A servo's lead leaves through the end wall of its case, and people pull on it: 25 N must not reach the solder joints. This part holds the lead there, keeps dust out and stops the wires from kinking at the wall.

Take the wall's outer face as x = 0, outward positive, on the lead's axis. The lead is three wires of 1.1 mm lying side by side. The opening is 4.8 mm wide. Two hard jaws, above and below, run from x = 0 to −3 and stand 2.6 mm apart when the case is screwed shut. The lower one is a flat saddle; the upper one is the wall itself, 1 mm thick, and behind it two ribs 0.8 mm wide at 2 mm centres. At the sides, from x = −1.1 to −3, two cheeks stand 4.5 to 4.6 mm apart. Inside, there is free room to x = −4.2, 7 mm wide and 4.4 mm high. Outside, nothing may pass x = 6.

The part is laid in before the case is closed. It sees damp air and vibration. Quantity: 200,000 a year.

The jaws can do the holding if the part is soft enough to pass their squeeze on to the wires, so it is moulded in TPE. The neck is 2.9 mm high for a 2.6 mm gap, which gives 0.15 mm of squeeze from each side. The cheeks pinch its sides by 0.1 to 0.2 mm each, and the TPE that is displaced can bulge up beside the ribs. The wire slot is 3.05 × 0.85 mm, 0.25 mm under the wires' own size, so it grips them even before the case is shut. The lead is drawn through while the part is stretched.

Flanges at both ends of the neck keep it in place. The outer one is 6.4 × 3.4 mm and 1.2 thick, and covers the opening's edges. The inner one is 4 mm high, so it catches 0.7 mm behind each jaw when someone pulls.

The flanges hold the grommet, but only friction holds the wires in it. With a coefficient of 0.5 on their upper and lower sides, a pull of 25 N takes a clamping force of 25 / (2 × 0.5) = 25 N. Whether the neck gives that depends on the TPE's hardness, which is still open: it must be settled by pulling on leads in closed cases before production starts.

Outside, a sleeve 3.7 mm long tapers from 5.6 × 2.9 to 5 × 2.4 mm. It gets more flexible toward its tip and spreads the bend. The mould parts along the middle plane, with two slides meeting in the slot.

CAD program (FreeCAD, mm):

```python
"""Grommet."""

import math

import FreeCAD as App
import Part
from FreeCAD import Vector

EDGE_R = 0.25
PLAY = 0.05
BREAK = 0.1
FLANGE_W = 6.4
FLANGE_H = 3.4
FLANGE_T = 1.2
SLEEVE_L, SLEEVE_ROOT, SLEEVE_TIP, GROMMET_R = 3.7, (5.6, 2.9), (5, 2.4), 0.4
NECK_L = 3
NECK_W = 4.8
NECK_H = 2.9
INNER_FLANGE_T, INNER_FLANGE_H = 0.8, 4
LEAD_GRIP = 0.25  # the slot is so much narrower than the wires
LEAD_D = 1.1


def rounded_rectangle(x, width, height, radius):
    """The outline of a rectangle with round corners, across the x axis at x."""
    y, z = width / 2, height / 2
    r = radius
    m = radius * (1 - math.sqrt(0.5))  # from the sides to the middle of a corner's arc
    return Part.Wire([
        Part.LineSegment(Vector(x, r - y, -z), Vector(x, y - r, -z)).toShape(),
        Part.Arc(Vector(x, y - r, -z), Vector(x, y - m, m - z), Vector(x, y, r - z)).toShape(),
        Part.LineSegment(Vector(x, y, r - z), Vector(x, y, z - r)).toShape(),
        Part.Arc(Vector(x, y, z - r), Vector(x, y - m, z - m), Vector(x, y - r, z)).toShape(),
        Part.LineSegment(Vector(x, y - r, z), Vector(x, r - y, z)).toShape(),
        Part.Arc(Vector(x, r - y, z), Vector(x, m - y, z - m), Vector(x, -y, z - r)).toShape(),
        Part.LineSegment(Vector(x, -y, z - r), Vector(x, -y, r - z)).toShape(),
        Part.Arc(Vector(x, -y, r - z), Vector(x, m - y, m - z), Vector(x, r - y, -z)).toShape(),
    ])


def lead_way(length):
    """The slot in which the grommet grips the three wires, along x both ways from its origin."""
    y = (3 * LEAD_D - LEAD_GRIP) / 2
    r = (LEAD_D - LEAD_GRIP) / 2
    x = -length
    outline = Part.Wire([
        Part.LineSegment(Vector(x, r - y, -r), Vector(x, y - r, -r)).toShape(),
        Part.Arc(Vector(x, y - r, -r), Vector(x, y, 0), Vector(x, y - r, r)).toShape(),
        Part.LineSegment(Vector(x, y - r, r), Vector(x, r - y, r)).toShape(),
        Part.Arc(Vector(x, r - y, r), Vector(x, -y, 0), Vector(x, r - y, -r)).toShape(),
    ])
    return Part.Face(outline).extrude(Vector(2 * length, 0, 0))


def make_grommet():
    way = lead_way(2 * SLEEVE_L)
    collar = Part.Face(rounded_rectangle(0, FLANGE_W, FLANGE_H, GROMMET_R)).extrude(Vector(FLANGE_T, 0, 0))
    ends = [e for e in collar.Edges if abs(e.CenterOfMass.x - FLANGE_T / 2) > FLANGE_T / 4]
    collar = collar.makeFillet(2 * BREAK, ends)

    sleeve = Part.makeLoft([
        rounded_rectangle(FLANGE_T, *SLEEVE_ROOT, GROMMET_R),
        rounded_rectangle(FLANGE_T + SLEEVE_L, *SLEEVE_TIP, GROMMET_R),
    ], True)

    # neck and inner flange
    neck = Part.Face(rounded_rectangle(0, NECK_W, NECK_H, EDGE_R)).extrude(Vector(-NECK_L - PLAY, 0, 0))
    inner_flange = Part.Face(
        rounded_rectangle(-NECK_L - PLAY, FLANGE_W, INNER_FLANGE_H, GROMMET_R)
    ).extrude(Vector(-INNER_FLANGE_T, 0, 0))

    return collar.fuse(sleeve).fuse(neck).fuse(inner_flange).cut(way)


result = make_grommet()
Part.show(result)
```
